Thin wall panels in an air shower, 1.2 mm thick and 718 mm wide, are screwed down only near their side edges, 344 mm from the centreline. Air at 375 Pa behind them would bow them into the chamber, and so would the foam gasket behind their upper and lower edges, which is 12 mm wide, is squeezed from 3 mm to 2 and pushes back with some 15 kPa. Design the bar that is welded across the back: four on each of two large panels, where the worst-placed one, the uppermost, carries a 294 mm high strip and the push of the upper edge's gasket, and one on each of two smaller grilles, which are hung, not screwed, and see almost no pressure. Other strips on the panel begin 305 mm to either side of the centreline, and filter clamps begin about 75 mm behind the panel. The bar sits in indoor air, sometimes humid. Yearly need: 3,000.

Unsupported, a 1.2 mm sheet would bend by centimetres over this span, so depth is what the bar must add. A plain angle does it with one fold: a 20 mm flange lies on the panel for welding, and a 30 mm web stands off it, well short of the clamps.

In 1.5 mm sheet the section has about 6,900 mm⁴. The strip loads it with 0.000375 × 294 = 0.11 N/mm and the gasket with 0.015 × 12 = 0.18 N/mm, together 0.29 N/mm, and over the 688 mm between the screws it would sag 5 × 0.29 × 688⁴ / (384 × 193,000 × 6,900) = 0.64 mm, not counting the softer sheet beyond its ends. The gasket is squeezed by 1 mm and pushes less as it eases, so it stays squeezed. The 600 mm length leaves 5 mm to the strips on either side.

It is stainless 304 like the panel, so the weld doesn't rust. A laser-cut strip and one bend need no tool of their own, and the ends are plain, so the bar fits either way round.

The part in CadQuery (millimetres):

```python
"""Panel stiffener."""

import cadquery as cq

STIFF = 1.5
FLANGE = 20
STIFFENER_L = 600
STIFFENER_WEB = 30

length = STIFFENER_L

sheet = (
    cq.Workplane("XZ", origin=(0, length / 2, 0))
    .polyline(
        [
            (0, FLANGE),
            (0, 0),
            (STIFFENER_WEB, 0),
            (STIFFENER_WEB, STIFF),
            (STIFF, STIFF),
            (STIFF, FLANGE),
        ]
    )
    .close()
    .extrude(length)
)
sheet = sheet.edges("|Y").edges(cq.selectors.NearestToPointSelector((STIFF, 0, STIFF))).fillet(STIFF)
sheet = sheet.edges("|Y").edges(cq.selectors.NearestToPointSelector((0, 0, 0))).fillet(2 * STIFF)

result = sheet
```
